Seal the flat joint between a motor's rear bracket and its encoder cover to IP67, at up to 100 °C. Coordinates are from the motor axis, x across and y up; everything repeats when turned by 180°.

- The joint is 40 mm square. A flute cuts away the corner beyond x = −12.8, y = 12.8, with an inner radius of 3.5 mm.
- Metal feet on the cover hold the gap at 0.8 mm. One fills the corner beyond x = 14.6, y = 11.1, its inner corner rounded 2.4 mm.
- Another fills the corner outside the stepped line (−7.5, 20), (−7.5, 18.9), (−11.8, 18.9), (−11.8, 16.4), (−16.4, 16.4), (−16.4, 11.8), (−18.9, 11.8), (−18.9, 7.5), (−20, 7.5).
- The cover is hollow, and only its rim presses on the seal. The rim's inner edge runs through (17.5, 9.4), (13.4, 9.4), (13.4, 17.3), (−10.9, 17.3), (−10.9, 10.9), (−17.5, 10.9), rounded 2.6 mm at (13.4, 9.4), 4.8 mm at (−10.9, 10.9) and 1.4 mm elsewhere. Turned by 180°, its 17.3 becomes 17.5.
- A 2 mm pin at (11.2, 15.2) places the seal. It stands inside the rim, in the cover's hollow.
- The bracket's round recess, 31.9 mm across, stays open.
- 60,000 a year.

The metal feet fix the gap, so thickness alone sets the squeeze: 1 mm of sheet pressed to 0.8 mm gives 20 %. The sheet must be ordered to ±0.1 mm, which gives 11 to 27 %; ordinary sheet can be 0.2 mm thin, and would not be squeezed at all. Nitrile rubber suits oily surroundings and this temperature. A flat shape with one thickness can be cut from sheet, here with a wire-cut punch and die, which 60,000 a year will pay for. A steel-rule die holds only about ±0.25 mm, more than the 0.2 mm to the feet, and its rule cannot be bent to steps of 1 mm with 0.25 mm corners.

The outline stays 0.2 mm inside the housing's edge and clear of every foot. Rubber spreads when squeezed, and any caught under a foot would hold the joint open. Corners at the steps are rounded 0.25 mm.

The bore is 32.2 mm, which leaves 0.15 mm a side round the recess and 1.8 mm of rubber between bore and pin hole. It does not widen the seal: only the rubber under the cover's rim is squeezed, and that band is narrowest at the steps beside the flutes, about 0.7 mm. Two 2 mm holes fit the pins closely, so the seal cannot slide while the cover is put on.

The model, in CadQuery:

```python
"""Cover gasket."""

import cadquery as cq

SIDE = 40
HALF = SIDE / 2
REAR_LEDGE, REAR_FLUTE_R = 12.8, 3.5  # the same in bracket and cover
DOWEL_D = 2
GASKET_PINS = [(11.2, 15.2), (-11.2, -15.2)]  # two dowels place the gasket, inside the cover's rim
GASKET_T = 1
GASKET_BORE = 32.2
GASKET_PLAY = 0.2
PAD_X, PAD_Y, PAD_R = 14.6, 11.1, 2.4  # the cover stands on two pads and four lips
LIP_FROM, LIP_AT, LIP_LEDGE, LIP_TO = 7.5, 18.9, 11.8, 16.4


def rounded(corners):
    """A polygon through corners (x, y, radius)."""
    points = [c[:2] for c in corners]
    sketch = cq.Sketch().polygon([*points, points[0]])
    for x, y, r in corners:
        if r:
            sketch = sketch.vertices(cq.selectors.NearestToPointSelector((x, y, 0))).fillet(r).reset()
    return sketch


def opposite(corners):
    return [(-x, -y, r) for x, y, r in corners]


def lip_corners(play):
    """The inner edge of the two lips at a flute, from the top round to the side."""
    out, lip, start, wall, end = HALF - play, LIP_AT - play, LIP_FROM - play, LIP_LEDGE - play, LIP_TO - play
    upper = [(-start, out), (-start, lip), (-wall, lip), (-wall, end)]
    return upper, [(-y, -x) for x, y in reversed(upper)]


def gasket_corners():
    """Between the cover's pads and lips; the gasket's edge shows on each side and in the flutes."""
    play, r = GASKET_PLAY, 0.25
    out, x, y, ledge, end = HALF - play, PAD_X - play, PAD_Y - play, REAR_LEDGE - play, LIP_TO - play
    upper, lower = ([(*p, r) for p in lip] for lip in lip_corners(play))
    side = [(out, y, r), (x, y, PAD_R + play), (x, out, r), *upper, (-ledge, end, r), (-ledge, ledge, REAR_FLUTE_R - play), (-end, ledge, r), *lower]
    return side + opposite(side)


result = (
    cq.Workplane("XY")
    .placeSketch(rounded(gasket_corners()))
    .extrude(GASKET_T)
    .faces(">Z")
    .workplane(origin=(0, 0, 0))
    .hole(GASKET_BORE)
    .faces(">Z")
    .workplane(origin=(0, 0, 0))
    .pushPoints(GASKET_PINS)
    .hole(DOWEL_D)
)
```
